The front of a lift carriage runs beside a tower post. A shoe on each side must keep sideways loads off the ball screw next to it. x is measured outward from the carriage's side plate, y rearward from the post's rear edge, z from the shoe's mid-height.
- Side plate: 8 thick, ending at y 2, with two M5 threads at y 8.5, z ±8.
- Post: anodised aluminium, face at x 33, from y −40 to 0, corner radius 2. A slot 8.2 wide runs down its middle.
- Ball screw: diameter 20, at x 23, y 31.
- Side load about 70 N, with the carriage on a 5° slope.
- 905 mm of travel at 100 mm/s, in dust, without grease.
- In normal running it should not rub.
- 40 a year.

Dry sliding on anodised aluminium in dust calls for a plastic that needs no grease, so the shoe is acetal. A plain block is enough: 30 × 30 bar, sawn, faced to 32.5 long and drilled. That length leaves 0.5 mm to the post, so it touches only under side load.

The block spans y −15 to 15. Its front half faces the flat land beside the post's slot and stops 0.9 short of the slot's edge, so it cannot catch there. Its rear face stays 6 mm clear of the ball screw.

The two 5.5 mm holes lie in the rear half. The screw heads therefore stand beside the post, not between shoe and post, and need no counterbore.

The land in contact is about 13 × 30 mm: 70 N gives 0.18 MPa, very little for acetal.

The part in build123d (millimetres):

```python
"""Guide shoe. Runs 0.5 from the front post's inner face, and takes side loads off the ball screw.
Here x = 0 is the block's middle, so the side plate's face is at x -16.25; the post's rear edge is at y -396."""

from build123d import *

PX = (1, 0, 0)
PY = (0, 1, 0)
BOTH = (-1, 1)
CLEAR = {3: 3.4, 4: 4.5, 5: 5.5, 6: 6.6, 8: 9, 10: 11}
POST_X = 330
PROFILE = 40
WEB_X = 269
WEB_T = 8
SHOE_W, SHOE_YS, SHOE_Z, SHOE_H, SHOE_SCREW = POST_X - PROFILE / 2 - 0.5 - WEB_X - WEB_T, (-411, -381), 1335, 30, (-387.5, 8)


def facing(at, way, x=None):
    """A place whose z axis points the given way."""
    return Plane(at, x_dir=x or (PY if way[0] else PX), z_dir=way).location


def slab(x0, x1, y0, y1, z0, z1, mode=Mode.ADD):
    with Locations(((x0 + x1) / 2, (y0 + y1) / 2, (z0 + z1) / 2)):
        Box(abs(x1 - x0), abs(y1 - y0), abs(z1 - z0), mode=mode)


def pegs(d, points, way, length, mode=Mode.ADD):
    with Locations(*[facing(p, way) for p in points]):
        Cylinder(d / 2, length, align=(Align.CENTER, Align.CENTER, Align.MIN), mode=mode)


def holes(d, points, way, depth):
    pegs(d, points, way, depth, Mode.SUBTRACT)


SHOE_SCREWS = [(SHOE_SCREW[0], SHOE_Z + s * SHOE_SCREW[1]) for s in BOTH]

with BuildPart() as shoe:
    slab(-SHOE_W / 2, SHOE_W / 2, *SHOE_YS, -SHOE_H / 2, SHOE_H / 2)
    holes(CLEAR[5], [(-SHOE_W / 2, y, z - SHOE_Z) for y, z in SHOE_SCREWS], PX, SHOE_W)

result = shoe.part
```
